A box-shaped suction gripper hangs from a robot's tool flange by its top piece, which has to carry 900 N of gripper and sack and a tilting moment of 650 N m when the arm brakes. From the flange's centre and face, the flange, 200 mm across, has a 100 H7 centring bore 8 mm deep, six M10 threads on radius 80 from 30° and a 10 mm dowel hole at (80, 0); a rotary union, 56 mm thick with flats at y = ±23, reaches 18 mm below the face and must be turned by this piece. Two 12 mm side walls stand below at y = ±104, with M6 threads at x = ±60 and ±140, between end walls 340 mm apart; 400 grippers a year work in dusty halls.

The tilting moment loads the outermost flange screw with 2 x 650 / (6 x 0.08) = 2.7 kN, little for M10. The flange ends at radius 100, short of all eight wall screws, so the plate has to carry the moment out to the side walls by its own stiffness. When the gripper tilts sideways, one wall pulls with 650 / 0.208 + 450 = 3.6 kN, 64 mm outside the flange screws at y = ±40. That bends the plate with 230 N m. Its section there, 318 mm wide without the two holes and 15 mm thick, has 11,900 mm³ and sees 19 MPa. Even if only a third of the width bore the load, it would be 58 MPa, so 15 mm of aluminium 6061-T6, which yields at 240 MPa, is enough.

Plate of 340 x 220 mm covers both walls and fits between the end walls. Eight 6.6 mm holes lead M6 screws down into the side walls.

A spigot of 99.9 mm, 6 mm high, enters the flange's bore. I mill it from the same plate, so no separate ring has to be centred and fixed. The dowel's hole is 10.5 mm deep and stays blind, so the pin can't drop into the gripper.

The slot in the middle is 60 x 46.4 mm. Its long sides turn the union by its flats with 0.4 mm of play, while the round sides stay free. So the union's lower half follows the gripper, and its plugs remain open to the fitter from below.

CAD program (build123d, mm):

```python
"""Tool top. z = 0 is the plate's underside; the flange's face lies on its upper side, at z = 15."""

import math
from collections import namedtuple
from types import SimpleNamespace as Sizes
from build123d import *

WRIST_DROP = 250
CUT = Mode.SUBTRACT
PITCH = {3: 0.5, 4: 0.7, 5: 0.8, 6: 1, 8: 1.25, 10: 1.5, 12: 1.75, 16: 2, 20: 2.5, 24: 3}
CLEAR = {3: 3.4, 4: 4.5, 5: 5.5, 6: 6.6, 8: 9, 10: 11, 12: 13.5, 16: 17.5, 20: 22, 24: 25}


def polar(r, angle, about=(0, 0)):
    return (about[0] + r * math.cos(math.radians(angle)), about[1] + r * math.sin(math.radians(angle)))


def ring(r, count, start=0, about=(0, 0)):
    return [polar(r, start + 360 * k / count, about) for k in range(count)]


def grid(xs, ys):
    return [(x, y) for x in xs for y in ys]


def oblong(x0, x1, y0, y1, r=0):
    return [(x0, y0, r), (x1, y0, r), (x1, y1, r), (x0, y1, r)]


def up(z, at=(0, 0)):
    """A face at height z that looks along +Z."""
    return Plane((*at, z), (1, 0, 0), (0, 0, 1))


def down(z, at=(0, 0)):
    """A face at height z that looks along -Z; its y runs against the piece's."""
    return Plane((*at, z), (1, 0, 0), (0, 0, -1))


def outline(points, at=Plane.XY):
    """A closed sketch through (x, y) or (x, y, corner radius)."""
    if sum(p[0] * q[1] - p[1] * q[0] for p, q in zip(points, [*points[1:], points[0]])) < 0:
        points = points[::-1]
    spots, corners = [Vector(*p[:2]) for p in points], []
    for k, p in enumerate(spots):
        r = points[k][2] if len(points[k]) > 2 else 0
        a, b = (spots[k - 1] - p).normalized(), (spots[(k + 1) % len(spots)] - p).normalized()
        half = math.radians(a.get_angle(b)) / 2
        leg = r / math.tan(half)
        corners.append((p + a * leg, p + (a + b).normalized() * (r / math.sin(half) - r), p + b * leg) if r else (p,))
    edges = []
    for corner, after in zip(corners, corners[1:] + corners[:1]):
        if len(corner) == 3:
            edges.append(Edge.make_three_point_arc(*corner))
        if (after[0] - corner[-1]).length > 1e-6:
            edges.append(Edge.make_line(corner[-1], after[0]))
    return at * Face(Wire(edges))


def disc(d, at=Plane.XY, spot=(0, 0)):
    return at * Face(Wire.make_circle(d / 2, Plane((*spot, 0))))


def turned(profile, at=Plane.XY, mode=Mode.ADD):
    """Revolves (radius, height) about the normal of at."""
    return revolve(outline(profile, Plane(at.origin, at.x_dir, -at.y_dir)), Axis(at.origin, at.z_dir), mode=mode)


def raised(sketch, at, height, mode=Mode.ADD):
    """Extrudes an outline's points, or a diameter, from the face at."""
    return extrude(outline(sketch, at) if isinstance(sketch, list) else disc(sketch, at), height, dir=at.z_dir, mode=mode)


Holes = namedtuple("Holes", "name face spots d depth kind sink pitch", defaults=("drill", None, None))
LEAD_IN = 0.8
EDGE_BREAK = 0.4


def hole_profile(holes):
    r, depth = holes.d / 2, holes.depth
    if holes.kind == "tap":
        pitch = holes.pitch or PITCH[holes.d]
        core, floor = r - pitch / 2, depth + 2 * pitch
        end = [(r, -depth), (core, -depth), (core, -floor), (0, -floor - 0.6 * core)]
    else:
        end = [(r, -depth), (0, -depth - 0.6 * r * (holes.kind in ("blind", "dowel")))]
    mouth = [(holes.sink[0] / 2, 0), (holes.sink[0] / 2, -holes.sink[1]), (r, -holes.sink[1])] if holes.sink else [(r, 0)]
    return [(0, 0), *mouth, *end]


def cutters(feature):
    if isinstance(feature, Holes):
        tool = turned(hole_profile(feature), mode=Mode.PRIVATE)
        return [feature.face.location * Pos(*spot) * tool for spot in feature.spots]
    r, lead, span = feature.d / 2, feature.lead, feature.span / 2
    if lead:
        return [turned([(0, 0), (r, 0), (r, lead - LEAD_IN), (r + LEAD_IN, lead), (0, lead)], feature.face, Mode.PRIVATE)]
    return [raised(oblong(-r - span, r + span, -r, r, r) if span else feature.d, feature.face, feature.high, Mode.PRIVATE)]


def machine(*features):
    """Cuts seats and patterns of holes into the piece that is being built."""
    add([tool for feature in features for tool in cutters(feature)], mode=CUT)


FLANGE_T = 22
DECK_Y = -75
FLANGE_TAPS = Holes("tool screws", down(0), ring(80, 6, 30), 10, FLANGE_T, "tap through")
FLANGE_DOWEL = Holes("dowel", down(0), [(80, 0)], 10, 12, "dowel")
UNION = Sizes(d=56, length=160, flange=8, flats=46, end=-WRIST_DROP - DECK_Y - 18, port=12)


def centred(length, width, r=0, at=(0, 0)):
    return oblong(at[0] - length / 2, at[0] + length / 2, at[1] - width / 2, at[1] + width / 2, r)


def through(name, spots, thread, t):
    return Holes(name, up(t), spots, CLEAR[thread], t)


TOOL_L = 340
TOOL_W = 220
TOP_T = 15
SIDE_T = 12
SIDE_Y = (TOOL_W - SIDE_T) / 2
TOP_SCREWS = grid((-140, -60, 60, 140), (-SIDE_Y, SIDE_Y))
TOOL_TOP_HOLES = [Holes("flange screws", down(0), FLANGE_TAPS.spots, CLEAR[10], TOP_T), through("side screws", TOP_SCREWS, 6, TOP_T),
                  Holes("dowel", up(TOP_T), FLANGE_DOWEL.spots, 10, 10.5, "dowel")]
SPIGOT = (99.9, 6)
UNION_DRIVE = centred(UNION.d + 4, UNION.flats + 0.4, 11)

with BuildPart() as top:
    raised(centred(TOOL_L, TOOL_W), up(0), TOP_T)
    chamfer(top.edges().group_by(Axis.Z)[-1], EDGE_BREAK)
    raised(SPIGOT[0], up(TOP_T), SPIGOT[1])
    raised(UNION_DRIVE, up(0), TOP_T + SPIGOT[1], CUT)
    machine(*TOOL_TOP_HOLES)

result = top.part
```
